A spraying drone's arm folds by hand through 135° about a vertical pin, and while its lock is open this piece alone joins the outer arm to the inner one. Taking the joint's face and the arm's axis as datum, the inner fitting has a slot 8.2 mm high that runs 13 mm back from the face with its floor 12.5 mm from the axis, crossed by a 4 mm dowel 8 mm back and 17 mm aside; the hinge pin, a coiled spring pin 4.2 mm across when free, stands 5 mm beyond the face and 18.5 mm aside in a slot of the same height and floor that runs 17 mm out from the face, and its friction should hold a folded arm. A locking sleeve of 47.3 mm bore must slide over everything, the outer arm's weight puts 4.5 N m on the piece, dust and spray reach it, and 2,000 are made a year.

All the arm's weight hangs on an eye that has to fit under a sleeve, so I want a small, hard piece that doesn't rust. It is laser cut from stainless 420 plate ground to 8 mm, drilled, and hardened to 48 HRC so that the pin doesn't wear the eye. The thickness leaves 0.2 mm in the slots, which limits the arm's droop; plate as rolled can be 0.3 mm over and wouldn't enter them.

The eye has a radius of 4.5 mm. Its outer corner then lies hypot(23, 4) = 23.3 mm from the arm's axis, 0.3 mm inside the sleeve. Beside the pin 5 mm of width remains, with a modulus of 5 x 8²/6 = 53 mm³, so 4.5 N m gives about 85 MPa, little for this steel.

The pin's hole is 3.98 mm, which squeezes the spring pin and makes the friction. The dowel's hole is 4.1 mm, an easy fit, because the square 8 x 8 mm tail is bonded in its slot. The tail ends 12.7 mm back, 0.3 mm short of the slot's end. If it reached that end, one cut 0.1 mm too long would keep the dowel out, since its hole gives only 0.05 mm each way.

CAD program (OpenSCAD, mm):

```openscad
// Hinge link. x runs outward from the joint's face and y aside from the arm's axis; z = 0 is the underside, 4 mm below that axis.

$fn = 96;

PIN_X = 5;
PIN_Y = 18.5;
SPIGOT_L = 13;
TAIL_GAP = 0.3;  // between the tail and the slot's end, so that the dowel always enters
LINK_T = 8;
LINK_R = 4.5;
LINK_HOLE = 4.1;
LINK_EYE = 3.98;
// the link's fixed pin
ANCHOR_X = -8;
ANCHOR_Y = 17;

eps = 0.01;

module hinge_link_face() {
    low = PIN_Y - LINK_R - 1;
    high = ANCHOR_Y + 4;
    eye = [for (i = [0 : $fn / 2])
        let (a = -90 + i * 360 / $fn)
        [PIN_X + LINK_R * cos(a), PIN_Y + LINK_R * sin(a)]];
    polygon(concat(eye, [
        [ANCHOR_X, high],
        [TAIL_GAP - SPIGOT_L, high],
        [TAIL_GAP - SPIGOT_L, low],
        [ANCHOR_X, low]
    ]));
}

module hole(d, x, y) {
    translate([x, y, -eps])
        cylinder(d = d, h = LINK_T + 2 * eps);
}

difference() {
    linear_extrude(LINK_T) hinge_link_face();
    hole(LINK_HOLE, ANCHOR_X, ANCHOR_Y);
    hole(LINK_EYE, PIN_X, PIN_Y);
}
```
